- Holds a rubber buffer that stops a 2.8 t rail trolley at the end of its track.
- Buffer: 30 mm diameter, with an M8 stud 20 mm long. Its axis lies along the rail, 60 mm above the floor and over the rail's middle.
- Below: the rail's top, 40 mm above the floor. The lug passes along it and must not touch.
- Above: an end beam of 80 x 180 mm hollow section with 16 mm corner radii, its underside 80 mm above the floor. The buffer points outward beneath it.
- Load: 3.5 kN when the trolley drives into both stops, shared by two buffers.
- Steel chips and welding spatter lie on the rail.
- 96 a year.

The buffer sits lower than the beam, so something must hang down behind it. A plain plate on the beam's inner face is enough: 80 x 36 x 10 mm, laser-cut from S235.

It reaches from 45 to 125 mm above the floor. That leaves 5 mm over the rail, close enough to sweep loose chips off it, and 45 mm of overlap with the beam for welding. The beam's corner is round up to 96 mm, so I count the plate as free below that. Half of 3.5 kN at 36 mm then gives 63 N m and 105 MPa in a 36 x 10 section, against a yield of 235.

The stud screws straight into an M8 thread, 15 mm above the lower edge. The thread is tapped after the lug is welded on, and a worn buffer unscrews by hand.

The part in CadQuery (millimetres):

```python
"""Buffer lug. Hangs from an end beam to just over the rail, which it sweeps.

Drawn lying down: x points up from the buffer's axis, 60 above the floor. Beam and buffer meet the face z = 10.
"""

import cadquery as cq

BUFFER_D = 30
BUFFER_LUG_W, BUFFER_LUG_H, BUFFER_LUG_T = 36, 80, 10

lug = (
    cq.Workplane("XY")
    .center(BUFFER_LUG_H / 2 - BUFFER_D / 2, 0)
    .rect(BUFFER_LUG_H, BUFFER_LUG_W)
    .extrude(BUFFER_LUG_T)
    .cut(cq.Workplane("XY").circle(8 / 2).extrude(BUFFER_LUG_T))
)

result = lug
```
